Between a coil spring and a thyristor's gate contact sits a small part that passes on 3.5 N and keeps the contact insulated from the cathode metal round it. It slides in a 7 mm bore. Above the chip's face, the contact has a head 3.4 mm across up to 0.5 mm and a 2 mm shank up to 2.3 mm; its insulated lead, 1 mm thick, leaves sideways, centred 1.65 mm up. The spring, 4 mm across, must be seated 3.5 mm up, and a fixed sleeve comes down the same bore to 4 mm. It works at up to 125 °C, and 60,000 a year are wanted.

Heat and insulation point to a moulding in glass-filled PPS. It is a plain plug, 6.7 mm across at its foot, which gives 0.15 mm of play a side in the bore. The 1° of draft makes the top slightly smaller.

Its height follows from the stack: it stands on the contact's head at 0.5 mm and must carry the spring at 3.5 mm, so it is 3 mm tall. The fixed sleeve is then still 0.5 mm away.

From below, a pocket 2.15 mm across and 2 mm deep takes the shank, leaving 0.2 mm over its end. The force therefore goes into the head. About 2.3 mm of plastic surrounds the shank and keeps it off the cathode metal. The spring bears on a roof 1 mm thick.

A slot 1.4 mm wide runs from the pocket to one side for the 1 mm lead. It is open at the bottom, so the plunger drops over a contact whose lead is already soldered.

The model, in build123d:

```python
"""Gate plunger. Its foot is at z = 0, which lies 0.5 mm above the chip's face."""

from math import radians, tan
from build123d import *

DRAFT = 1
LEAN = tan(radians(DRAFT))
RING_PLAY = 0.15
PIN_D = 2
PLUNGER_D, PLUNGER_H, PLUNGER_ROOF, PLUNGER_SLOT = 6.7, 3, 1, 1.4
ON_FLOOR = (Align.CENTER, Align.CENTER, Align.MIN)

with BuildPart() as plunger:
    Cone(PLUNGER_D / 2, PLUNGER_D / 2 - PLUNGER_H * LEAN, PLUNGER_H, align=ON_FLOOR)
    with BuildSketch():
        Circle((PIN_D + RING_PLAY) / 2)
        Rectangle(PLUNGER_D, PLUNGER_SLOT, align=(Align.MIN, Align.CENTER))
    extrude(amount=PLUNGER_H - PLUNGER_ROOF, mode=Mode.SUBTRACT)

result = plunger.part
```
